In a hollow robot joint, a magnet ring has to turn with the output tube in front of a sensor chip. Stacked tolerances shift the tube lengthwise, so the gap is set during assembly. Datum: the chip's face; mm, rearward.

- Ring: 20 bore, 34 outside, 1.5 thick, facing the chip at a gap of 0.4.
- Tube: 16.98 across, smooth, running right through.
- A circuit board with a 23 bore is fitted afterwards, from 5.1 to 6.7.
- The housing's rim ends at 6.2; any sideways tool must pass behind it.
- A ball bearing begins at 10.7.
- The holder must lock at any position, and release again so that the tube can be drawn out forward.
- 30 rpm, no load but its own weight and handling.
- Dry, 0 to 40 °C. 1,500 a year.

Because the gap is set on the spot, the hub slides on the tube and two M2 set screws lock it, 90° apart so that they push it against one side. A shoulder on the tube would fix the gap and need shims.

The screws must be reached over the housing's rim, so a sleeve carries them back to 8.2 mm. It is 22 mm across, which passes the board's bore with 0.5 mm to spare and gives the 2.5 mm long screws a full wall. It ends 0.7 mm short of the bearing.

In front a 34 mm plate, 0.9 mm thick, backs the magnet ring, and a 19.96 mm pilot centres it for bonding. The pilot ends 0.2 mm behind the ring's face, so a feeler foil on the chip touches only the ring.

6061-T6 is non-magnetic and light. Bore and sleeve are turned together, pilot and plate then in a collet.

The model, in CadQuery:

```python
"""Output encoder hub. It slides along the tube to its read gap, where two set screws hold it.

+z points rearward, and the chip's face lies at z = 53.8.
"""

import cadquery as cq
from math import cos, dist, radians, sin

PLAY = 0.04
LEAD_IN, EDGE = 0.4, 0.2  # chamfers
M2 = 2
TAIL_D = 17
CHIP_H = 0.9
READ_GAP = 0.4
TRACK_BORE, TRACK_D, TRACK_T, MOTOR_TRACK_Z = 20, 34, 1.5, 48.5  # magnet rings
SET_SCREW_Z, SET_SCREW_LENGTH, SET_SCREW_ANGLES = 62, 2.5, (90, 180)  # the key passes over the rear housing's rim
OUTPUT_HUB_D, OUTPUT_HUB_PLATE, OUTPUT_HUB_END = TAIL_D + 2 * SET_SCREW_LENGTH, 0.9, 63.8
BOARD_T = 1.6
SENSOR_Z = MOTOR_TRACK_Z + TRACK_T + READ_GAP + CHIP_H
SENSOR_TOP = SENSOR_Z + BOARD_T
OUTPUT_TRACK_Z = SENSOR_TOP + CHIP_H + READ_GAP + TRACK_T
OUTPUT_HUB_FRONT, OUTPUT_HUB_BACK = OUTPUT_TRACK_Z - TRACK_T + EDGE, OUTPUT_TRACK_Z + OUTPUT_HUB_PLATE
OUTPUT_HUB_OUTSIDE = [(TRACK_BORE - PLAY, OUTPUT_HUB_FRONT, LEAD_IN), (TRACK_BORE - PLAY, OUTPUT_TRACK_Z), (TRACK_D, OUTPUT_TRACK_Z, EDGE),
                      (TRACK_D, OUTPUT_HUB_BACK, EDGE), (OUTPUT_HUB_D, OUTPUT_HUB_BACK), (OUTPUT_HUB_D, OUTPUT_HUB_END, EDGE)]
OUTPUT_HUB_INSIDE = [(TAIL_D, OUTPUT_HUB_FRONT, LEAD_IN), (TAIL_D, OUTPUT_HUB_END, EDGE)]


def polar(r, angle):
    return r * cos(radians(angle)), r * sin(radians(angle))


def chamfered(corners):
    """A closed half section as (radius, z) points, with its chamfers cut."""
    points, result = [(c[0] / 2, c[1]) for c in corners], []
    for k, corner in enumerate(corners):
        here = points[k]
        if len(corner) == 2:
            result.append(here)
            continue
        for other in (points[k - 1], points[(k + 1) % len(points)]):
            share = corner[2] / dist(here, other)
            result.append(tuple(a + (b - a) * share for a, b in zip(here, other)))
    return result


def half_section(outside, inside=()):
    return cq.Workplane("XZ").polyline(chamfered([*outside, *reversed(inside)])).close()


SET_SCREWS = [cq.Plane(origin=(*polar(OUTPUT_HUB_D / 2, a), SET_SCREW_Z), xDir=(0, 0, 1), normal=(*polar(1, a), 0))
              for a in SET_SCREW_ANGLES]

part = half_section(OUTPUT_HUB_OUTSIDE, OUTPUT_HUB_INSIDE).revolve(360, (0, 0), (0, 1))
for plane in SET_SCREWS:
    part = part.cut(cq.Workplane(plane).circle(M2 / 2).extrude(-(OUTPUT_HUB_D - TAIL_D)))

result = part
```
